Two driven wheels move a 695 kg laden warehouse vehicle, while casters carry most of its weight. This part is the running surface of one of them.

- Hub: a plain steel rim, 176 mm across and 50 mm wide.
- The axle runs 100 mm above the floor.
- Wheel load 590 N, rising to about 740 N in braking.
- Torque up to 80 N m, both ways; it must never creep on the rim.
- Friction of about 0.6 on dry concrete.
- The vehicle turns on the spot many times an hour, which scrubs the tread.
- Position is reckoned from wheel turns, so the rolling radius must stay steady.
- 400 a year.

Grip and a steady radius pull against each other: soft rubber grips but squashes. A hard NBR layer 12 mm thick suits this light wheel load, and brings the 176 mm rim to the 200 mm diameter that the axle's height asks for.

I mould it straight onto the hub, which stands in the tool as an insert, and vulcanise it there. The bond covers π × 176 × 50 = 27,600 mm². At 80 N m the force at the rim is 909 N, or 0.03 MPa, so no ribs or keys are needed and the rim stays a plain turned cylinder.

The tread is smooth and as wide as the rim. Both outer edges have a 3 mm chamfer, so that they do not tear when the wheel scrubs round on the spot.

CAD program (FreeCAD, mm):

```python
"""Tyre. Hard rubber, vulcanised onto the hub."""

import FreeCAD as App
import Part
from FreeCAD import Vector

WHEEL_D = 200
WHEEL_W = 50
TYRE_T = 12


def half_section(*points):
    """A turned piece's half section through (diameter, z) or (diameter, z, chamfer)."""
    corners = [Vector(p[0] / 2, 0, p[1]) for p in points]
    outline = []
    for i, p in enumerate(points):
        if len(p) > 2:
            for neighbour in (corners[i - 1], corners[(i + 1) % len(corners)]):
                direction = neighbour - corners[i]
                direction.normalize()
                outline.append(corners[i] + direction * p[2])
        else:
            outline.append(corners[i])
    return Part.Face(Part.makePolygon(outline + [outline[0]]))


RIM_D = WHEEL_D - 2 * TYRE_T

section = half_section((RIM_D, -WHEEL_W / 2), (WHEEL_D, -WHEEL_W / 2, 3), (WHEEL_D, WHEEL_W / 2, 3), (RIM_D, WHEEL_W / 2))
tyre = section.revolve(Vector(0, 0, 0), Vector(0, 0, 1), 360)

result = tyre
Part.show(result)
```
